- Fills the ear at each front corner of a rack server. It clamps a pull loop to the side wall and carries the ear's cover box.
- Datum: inner face of the side wall x 0, counted inward; front edge y 0; ear's mid-height z 0.
- Pull loop: its feet, 3.04 thick, lie on the wall above and below z ±8.5.
- Cover box: inner face at x 10.8, inside height z ±21.7, y 0 to 23; bends of 1.2 inside radius.
- Between the feet a latch leaf, 16 high and 1.2 thick, lies on the wall. Its part at y 0 swings 8 inward.
- M3 screws arrive through the wall at y 16, z ±15, and through the box at y 7, z ±14.
- The loop is pulled forward with 150 N, at times 300.
- Indoors, visible from the front. 2,000 a year.

Everything this piece must clear runs straight from front to back, so one section does the job. I extrude it in aluminium 6063-T6, saw it to 23 mm, then drill, tap and paint it black.

The section is 43.2 high and 7.7 thick, which fills the space between the loop's feet and the box. A slot 17 high gives the latch leaf 0.5 mm above and below. It reaches 9.3 mm in from the wall, for 1.2 of leaf and 8 of swing. That leaves a web of 1.5 mm, which keeps the upper and lower halves in one piece.

The two inner corners are cut off by 1 mm to sit in the box's bends. All four M3 threads go right through the 7.7 mm, far more thread than a sheet would offer, and each can be tapped from one side.

The part in FreeCAD (millimetres):

```python
"""Ear core. Here x counts outward from the server's middle, and the side wall's inner face is at x = XI; y and z are the brief's."""

import FreeCAD as App
import Part
from FreeCAD import Vector

T = 1.21
HW = 267.5
XI = HW - T
SIDES = (-1, 1)
EAR_Z, EAR_L, EAR_IN, EAR_H, EAR_SLOT = 139.7, 23, 254.3, 22.9, 8.5  # the last two are half heights
LOOP_T = 3.04
EAR_SCREWS, CORE_SCREWS = [(16, EAR_Z + s * 15) for s in SIDES], [(7, s * 14) for s in SIDES]
LATCH_SLOT = 9.3

CORE_IN, CORE_OUT, CORE_H = EAR_IN + T, XI - LOOP_T, EAR_H - T - 0.1
CORE_SECTION = [
    (CORE_IN, 1 - CORE_H),
    (CORE_IN + 1, -CORE_H),
    (CORE_OUT, -CORE_H),
    (CORE_OUT, -EAR_SLOT),
    (XI - LATCH_SLOT, -EAR_SLOT),  # the rack latch moves in its slot
    (XI - LATCH_SLOT, EAR_SLOT),
    (CORE_OUT, EAR_SLOT),
    (CORE_OUT, CORE_H),
    (CORE_IN + 1, CORE_H),
    (CORE_IN, CORE_H - 1),
]

outline = Part.makePolygon([Vector(x, 0, z) for x, z in CORE_SECTION + CORE_SECTION[:1]])
core = Part.Face(outline).extrude(Vector(0, EAR_L, 0))
holes = [
    Part.makeCylinder(1.5, CORE_OUT - CORE_IN + 2, Vector(CORE_IN - 1, y, z), Vector(1, 0, 0))
    for y, z in [(y, z - EAR_Z) for y, z in EAR_SCREWS] + CORE_SCREWS
]

result = core.cut(holes)
Part.show(result)
```
